- Cover round a square corner of a lapping machine's cabinet, next to its belt drive. It has no guard switch, so it must not come off without a tool.
- Datum: the outside corner line, at the panel's lower edge.
- Neighbours: the front panel begins 408 mm from the corner, the end panel 404 mm. A casting lies 795 mm up. The frame is 22 mm behind the outside faces.
- Lugs with M8 threads touch its back 95 and 688 mm up, on the front 262 mm from the corner and on the end 252 mm.
- The shop's air line enters on the end face, 198 mm from the corner and 121 mm up, through a coupling with a 27.5 mm collar and a 32 mm flange.
- Splashed with water and slurry; 40 a year.

One sheet bent round the corner leaves no seam there for splashes to enter. It is 1.5 mm DC01, laser-cut, folded and powder-coated.

- **Faces:** 404 mm on the front and 400 mm on the end, 792 mm high. That leaves 4 mm to each neighbour and 3 mm under the casting.
- **Free side edges:** folded in by 20 mm, which stiffens them and leaves 2 mm to the frame. The top and bottom edges stay plain, since the corner bend already stiffens the sheet.
- **Fixing:** four 9 mm holes for M8 screws, two in each face. They give 1 mm of play to set the gaps, and a tool is needed to open the panel.
- **Air:** a 28 mm hole centres the coupling's collar, and its flange covers the edge.
- **No spare holes:** the sheet has only these five. A spare 28 mm hole beside the coupling, or an 8 mm one above the upper lugs, would have nothing to fill it, and water and slurry would splash through it into the cabinet.

CAD program (FreeCAD, mm):

```python
"""Front corner panel."""

import FreeCAD as App
import Part
from FreeCAD import Vector
from math import acos, sin, tan

CLEARANCE = {3: 3.2, 4: 4.5, 5: 5.5, 6: 6.6, 8: 9, 10: 11, 12: 13.5, 16: 17.5}
DECK_RIGHT, DECK_HALF = 1150, 760
PANEL_INSET = 8

MOUNT_H = 53
TUBE = 60
TUBE_WIDE = 100
SILL_TOP = MOUNT_H + TUBE_WIDE
TOP_Z = 900
RAIL_Z = TOP_Z - TUBE
PANEL_Z, PANEL_TOP, PANEL_T, PANEL_DEEP, PANEL_GAP = 105, 897, 1.5, 20, 4
SEAM_RIGHT = 736
SEAM_END = 350
LUG_RISE = 47
CORNER_FIX_X = 880
CORNER_FIX_Y = 500
SUPPLY_HOLE = 28


def outline(points):
    """A face from corners (x, y) or (x, y, radius)."""
    corners = []
    for before, here, after in zip([points[-1], *points[:-1]], points, [*points[1:], points[0]]):
        p = Vector(*here[:2])
        if len(here) < 3:
            corners.append((p,))
            continue
        a, b = (Vector(*before[:2]) - p).normalize(), (Vector(*after[:2]) - p).normalize()
        half = acos(a.dot(b)) / 2
        corners.append((p + a * (here[2] / tan(half)),
                        p + (a + b).normalize() * (here[2] * (1 / sin(half) - 1)),
                        p + b * (here[2] / tan(half))))
    edges = []
    for corner, after in zip(corners, [*corners[1:], corners[0]]):
        if len(corner) == 3:
            edges.append(Part.Arc(*corner).toShape())
        edges.append(Part.LineSegment(corner[-1], after[0]).toShape())
    return Part.Face(Part.Wire(edges))


def drill(seats, d, inward):
    """Holes through the sheet from seats on its outer face."""
    return [Part.makeCylinder(d / 2, PANEL_T + 2, seat - inward, inward) for seat in seats]


# The sheet round the corner, in the machine's frame
x, y = DECK_RIGHT - PANEL_INSET, PANEL_INSET - DECK_HALF
x0, y0 = SEAM_RIGHT + PANEL_GAP / 2, -(SEAM_END + PANEL_GAP / 2)
t = PANEL_T
near = [(x0, y + PANEL_DEEP), (x0, y, 2 * t), (x, y, 2 * t), (x, y0, 2 * t), (x - PANEL_DEEP, y0)]
far = [(x0 + t, y + PANEL_DEEP), (x0 + t, y + t, t), (x - t, y + t, t), (x - t, y0 - t, t), (x - PANEL_DEEP, y0 - t)]
panel = outline(near + far[::-1]).extrude(Vector(0, 0, PANEL_TOP - PANEL_Z))
panel.translate(Vector(0, 0, PANEL_Z))

low, high = SILL_TOP + LUG_RISE, RAIL_Z - LUG_RISE
holes = []
for place, inward in ((Vector(CORNER_FIX_X, y, 0), Vector(0, 1, 0)), (Vector(x, -CORNER_FIX_Y, 0), Vector(-1, 0, 0))):
    holes += drill([place + Vector(0, 0, z) for z in (low, high)], CLEARANCE[8], inward)
holes += drill([Vector(x, -554, 226)], SUPPLY_HOLE, Vector(-1, 0, 0))  # for the air coupling
panel = panel.cut(holes)

# The piece has its own origin at the foot of the corner
result = panel.translated(Vector(-x, -y, -PANEL_Z))
Part.show(result)
```
